This housing holds a servo motor's stator between a flange and a rear bracket 117 mm apart, resists 45.1 N m, conducts away about 175 W and keeps water out; 10,000 are needed a year. From its front centre (Y up, Z rearwards) it grips a steel stack 162.2 mm across at Z 21 to 99, pinned from above at Z 72 (4 mm), and takes 7 mm long spigots, 163 in front and 160 behind, 4 mm dowels at Y −85.5, and four screws per end on a 183 circle: M10 from 30°, 17.5 deep, and M8 from 60°, 15 deep. Within 180 mm square it must clear M12 bolt heads on a 200 circle at 45°, and its flat top takes a connector pedestal: M4 screws at X ±11, Z 95.8, an M4 earth screw at Z 92 and a 26 × 9 cable grommet across Z 104.5.

The section can stay the same from end to end, so the frame is an aluminium extrusion, sawn and bored: light, a good heat path, and free of draft. Four 108 mm wide lobes reach 179.5 mm and carry the screws. Between them the outline drops to a 172 mm circle, 14 mm inside the M12 centres, with 5 mm of wall over the stator.

The screw ports are extruded at 7 and 5.5 mm, then drilled and tapped 21 and 18 mm deep. The raw bore is 158 mm. It is opened from the front to 163, 162 and 160 mm in one chucking, so both spigots and the stator share an axis. The step to 160 stops the stack at Z 99. The 162 mm seat is 0.2 mm smaller than the stack, which is shrunk in; the pin backs up that grip. Dowel holes are 0.02 mm tight. The sides also have slots and fine grooves.

CAD program (CadQuery, mm):

```python
"""Frame. Its origin is its front centre, with Y up and Z rearwards.

A size named ..._AT is measured from the flange's mounting face, which lies FLANGE_T in front of that.
"""

import math
import cadquery as cq

LEAD_IN = 0.5
DOWEL_PRESS = 0.02
TAP_DRILL = {2: 1.6, 2.5: 2.05, 3: 2.5, 4: 3.3, 5: 4.2, 8: 6.8, 10: 8.5}
DRILL_POINT = 140
FLANGE_T = 18
TIE_PCD = 183
FRONT_TIE_ANGLE = 30
FRONT_TIE_M = 10
SPIGOT_D = 163
REAR_SPIGOT_D = 160
DOWEL_D = 4
DOWEL_IN = 6
DOWEL_SPOT = (0, -85.5)
REAM_ROOM = 0.8
FRAME_W, FRAME_L, LOBE_W, WAIST_D, LOBE_R = 179.5, 117, 108, 172, 1
SLOT_X, SLOT_W, SLOT_H = 31, 5, 8
FLUTE_FROM, FLUTE_PITCH, FLUTES, FLUTE_W, FLUTE_H = 34.6, 1.55, 10, 0.8, 0.5
LEDGE_FLUTE_FROM, LEDGE_FLUTES = 70.5, 12
FRONT_TAP_H = 21
REAR_TAP_H = 18
REAR_TIE_ANGLE = 60
REAR_TIE_M = 8
FRONT_PORT_D, REAR_PORT_D, PORT_RUN_OUT = 7, 5.5, 4.5  # the ports are extruded small and drilled
FRONT_SOCKET_L, SOCKET_CHAMFER = 9, 0.8
WINDOW_W, WINDOW_L, WINDOW_AT, STATOR_PIN_AT = 26, 9, 122.5, 90
SHEET_T, SHEETS, STACK_AT = 0.5, 156, 39
STATOR_OD = 162
POWER_AT = 120
PEDESTAL_M = 4
PEDESTAL_SCREWS = [(-11, -6.2), (11, -6.2)]
EARTH_SPOT = (0, -10)
TOP_Y = FRAME_W / 2
STACK_L = SHEETS * SHEET_T
STACK_END_AT = STACK_AT + STACK_L


def run(height, angle):
    """How far a face that leans by angle moves over height."""
    return height * math.tan(math.radians(angle))


def polar(radius, angle):
    return radius * math.cos(math.radians(angle)), radius * math.sin(math.radians(angle))


def circle_of(pcd, count, first):
    return [polar(pcd / 2, first + k * 360 / count) for k in range(count)]


FRONT_TIES = circle_of(TIE_PCD, 4, FRONT_TIE_ANGLE)
REAR_TIES = circle_of(TIE_PCD, 4, REAR_TIE_ANGLE)


def turned(*points):
    """A half section revolved about Z, through (diameter, z) corners."""
    return (
        cq.Workplane("XZ")
        .polyline([(d / 2, z) for d, z in points])
        .close()
        .revolve(360, (0, 0, 0), (0, 1, 0))
    )


def drilling(d, depth, m, tapped):
    """The room of a hole that goes down from z = 0 and ends in the drill's point, tapped M m so deep."""
    return turned((0, 0), (m, 0), (m, -tapped), (d, -tapped), (d, -depth),
                  (0, -depth - run(d / 2, 90 - DRILL_POINT / 2)))


def reaming(d, depth):
    """The room of a dowel hole: drilled deeper than it is reamed."""
    return drilling(DOWEL_D - 0.2, depth + REAM_ROOM, d, depth)


def cut_front(body, hole, spots):
    """Cut holes that are entered from the shaft end."""
    hole = hole.rotate((0, 0, 0), (1, 0, 0), 180)
    for x, y in spots:
        body = body.cut(hole.translate((x, y, 0)))
    return body


def cut_back(body, hole, spots):
    for x, y in spots:
        body = body.cut(hole.translate((x, y, FRAME_L)))
    return body


def top_plane(at):
    """A workplane on the top face that looks inwards, with x across and y along the frame."""
    return cq.Workplane("XZ", origin=(0, TOP_Y, at - FLANGE_T))


def lobed_body():
    """The outline of frame and bracket: four lobes, set back at the corners for the mounting bolts."""
    return (
        cq.Workplane("XY")
        .rect(LOBE_W, FRAME_W)
        .extrude(FRAME_L)
        .union(cq.Workplane("XY").rect(FRAME_W, LOBE_W).extrude(FRAME_L))
        .union(cq.Workplane("XY").circle(WAIST_D / 2).extrude(FRAME_L))
        .edges("|Z")
        .fillet(LOBE_R)
    )


def side_grooves():
    """The slots and flutes of one lobe."""
    flute = [(-FLUTE_W / 2, 0), (0, -FLUTE_H), (FLUTE_W / 2, 0), (0, FLUTE_H), (-FLUTE_W / 2, 0)]
    ledge_flute = [(-y, x) for x, y in flute]
    side = (
        cq.Sketch()
        .push([(s * SLOT_X, TOP_Y) for s in (-1, 1)])
        .rect(SLOT_W, 2 * SLOT_H)
        .reset()
        .vertices()
        .fillet(1)
        .reset()
        .push([(s * (FLUTE_FROM + k * FLUTE_PITCH), TOP_Y) for s in (-1, 1) for k in range(FLUTES)])
        .polygon(flute)
        .reset()
        .push([(s * LOBE_W / 2, LEDGE_FLUTE_FROM + k * FLUTE_PITCH) for s in (-1, 1) for k in range(LEDGE_FLUTES)])
        .polygon(ledge_flute)
        .reset()
    )
    return cq.Workplane("XY").placeSketch(side).extrude(FRAME_L)


STATOR_STOP_Z = STACK_END_AT - FLANGE_T
FRAME_BORE = [(SPIGOT_D + 2 * LEAD_IN, 0), (SPIGOT_D, 2 * SOCKET_CHAMFER), (SPIGOT_D, FRONT_SOCKET_L), (STATOR_OD, FRONT_SOCKET_L + 2),
              (STATOR_OD, STATOR_STOP_Z), (REAR_SPIGOT_D, STATOR_STOP_Z + (STATOR_OD - REAR_SPIGOT_D) / 2)]
FRAME_REAR_LEAD = [(REAR_SPIGOT_D + 2 * LEAD_IN, FRAME_L), (REAR_SPIGOT_D, FRAME_L - 2 * SOCKET_CHAMFER)]

wall = TOP_Y - REAR_SPIGOT_D / 2 + 3

frame = lobed_body()
grooves = side_grooves()
for k in range(4):
    frame = frame.cut(grooves.rotate((0, 0, 0), (0, 0, 1), 90 * k))
frame = frame.cut(cq.Workplane("XY").pushPoints(FRONT_TIES).circle(FRONT_PORT_D / 2).extrude(FRAME_L))
frame = frame.cut(cq.Workplane("XY").pushPoints(REAR_TIES).circle(REAR_PORT_D / 2).extrude(FRAME_L))
frame = frame.cut(turned((0, 0), *FRAME_BORE, *FRAME_REAR_LEAD[::-1], (0, FRAME_L)))

frame = cut_front(frame, drilling(TAP_DRILL[FRONT_TIE_M], FRONT_TAP_H + PORT_RUN_OUT, FRONT_TIE_M, FRONT_TAP_H), FRONT_TIES)
frame = cut_back(frame, drilling(TAP_DRILL[REAR_TIE_M], REAR_TAP_H + PORT_RUN_OUT, REAR_TIE_M, REAR_TAP_H), REAR_TIES)

dowel_hole = reaming(DOWEL_D - DOWEL_PRESS, DOWEL_IN)
frame = cut_front(frame, dowel_hole, [DOWEL_SPOT])
frame = cut_back(frame, dowel_hole, [DOWEL_SPOT])

frame = (
    frame
    .cut(top_plane(WINDOW_AT).slot2D(WINDOW_W, WINDOW_L).extrude(wall))
    .cut(top_plane(POWER_AT).pushPoints([*PEDESTAL_SCREWS, EARTH_SPOT]).circle(PEDESTAL_M / 2).extrude(wall))
    .cut(top_plane(STATOR_PIN_AT).circle((DOWEL_D - DOWEL_PRESS) / 2).extrude(wall))
)

result = frame
```
